- One of six parallel fingers that carry a breaker pole's 2,000 A from a braid to a contact tip; allow 333 A each.
- Datum: the axis of the 7.8 mm spindle it rocks on. Places are (back, up) in mm, with the finger at rest.
- Fingers sit at 9 mm pitch, with 12 mm bronze rings between them.
- A contact spring, 8 mm outside, presses down at (21, 2) with 77 N at rest and 118 N closed.
- A stop bar's front face stands at 15 back, from 34 up.
- The braid's pressed end, 14 mm deep and 10 mm high, has its lower front edge at (-10, 30).
- Closing rocks the finger 8 degrees, nose up. The back of its 10 x 6 x 3 mm tip then lies level, centred at (22, -11).
- A 105 kA fault peak repels each tip with about 90 N and pushes the upright tail backwards.
- Indoors, hot and unlubricated. 9,000 a year.

This finger is both a conductor and a lever, so I make it one flat piece of copper, laser-cut, with the spindle hole reamed to 8 mm. That leaves 0.2 mm of play, so the tip can bed flat.

At 6 mm thick it matches the tip's width and leaves about 3 mm of the pitch for a ring. The nose is about 15 mm deep where it leaves the tail: 333 A / 91 mm² = 3.7 A/mm².

The spring stands on a flat shelf 21 mm behind the spindle and the tip 22 mm behind it, so the tip gets 118 × 21 / 22 = 113 N against 90 N of repulsion. The tail reaches 40 mm up, further than the nose reaches back, so a fault that pushes it backwards presses the tip down harder.

The sole is cut 8 degrees nose-down, which brings it level when closed. The tail's straight back edge meets the stop bar. A 14 x 10 mm rebate at its top locates the braid for welding on two faces.

The model, in build123d:

```python
"""Main finger."""

from math import cos, radians, sin
from build123d import *

PIN_HOLE = 8
BRAZE_PLAY = 0.2
PLATE_T = 3
BAR_T = 15
LOWER_Z = 35
PIVOT = (109, 87)
SPINDLE_AT = (52, -20)
SPRING_BAR_AT = (73, 19)
SPRING_BAR_W = 12
SPRING_BAR_T = 10
FINGER_T = 6
FINGER_FRONT = -10
BRAID_SEAT = 30
FINGER_TOP = 40
MAIN_HORN = 10
MAIN_REACH = 22
MAIN_ROCK = 8
TIP_L = 10
TIP_T = 3
CONTACT_T = 4
CONTACT_SEAT = 1
SPRING_D = 8
SPRING_L = 32
RUNNER_T = 5
SHOE_D = 18
SHOE_WALL = 2


def turned(point, angle, origin=(0, 0)):
    """A point of a frame that stands at origin, turned by angle; a corner radius goes with it."""
    c, s = cos(radians(angle)), sin(radians(angle))
    return (origin[0] + point[0] * c - point[1] * s, origin[1] + point[0] * s + point[1] * c, *point[2:])


def less(a, b):
    return (a[0] - b[0], a[1] - b[1])


LOWER_TOP = LOWER_Z + BAR_T
MAIN_SOLE, ARCING_SOLE = (LOWER_TOP + seat + CONTACT_T + TIP_T - PIVOT[1] - SPINDLE_AT[1] for seat in (-CONTACT_SEAT, RUNNER_T))
BRAID_T = SHOE_D - 2 * SHOE_WALL
SPRING_FOOT = (SPRING_BAR_AT[0], SPRING_BAR_AT[1] - SPRING_BAR_T / 2 - SPRING_L)


def outline(corners):
    """A face from corners (u, v, radius)."""
    with BuildSketch() as sketch:
        Polygon(*[corner[:2] for corner in corners], align=None)
        for u, v, radius in corners:
            if radius:
                fillet(sketch.vertices().sort_by_distance((u, v, 0))[0], radius)
    return sketch.sketch


def plate(corners, holes, slots=(), thickness=PLATE_T):
    """A flat piece across x, with holes (place, diameter) and slots for bars (place, length, height)."""
    with BuildPart() as part:
        with BuildSketch(Plane.YZ):
            add(outline(corners))
            for place, diameter in holes:
                with Locations(place):
                    Circle(diameter / 2, mode=Mode.SUBTRACT)
            for place, length, height in slots:
                with Locations(place):
                    Rectangle(length + BRAZE_PLAY, height + BRAZE_PLAY, mode=Mode.SUBTRACT)
        extrude(amount=thickness)
    return part.part


nose = [(MAIN_REACH + MAIN_HORN, MAIN_SOLE + MAIN_HORN, 3)]
rock = MAIN_ROCK

seat, floor = less(SPRING_FOOT, SPINDLE_AT)
stop, rebate = seat - SPRING_BAR_W / 2, FINGER_FRONT + BRAID_T
sole = [(-4, MAIN_SOLE, 8), (MAIN_REACH + TIP_L / 2 + 3, MAIN_SOLE, 3)]
corners = [(FINGER_FRONT, -4, 8), *[turned(corner, -rock) for corner in (*sole, *nose)], (seat + SPRING_D / 2 + 2, floor, 2), (stop, floor, 1.5),
           (stop, FINGER_TOP, 2), (rebate, FINGER_TOP, 2), (rebate, BRAID_SEAT, 0), (FINGER_FRONT, BRAID_SEAT, 1)]

result = plate(corners, [((0, 0), PIN_HOLE)], thickness=FINGER_T)
```
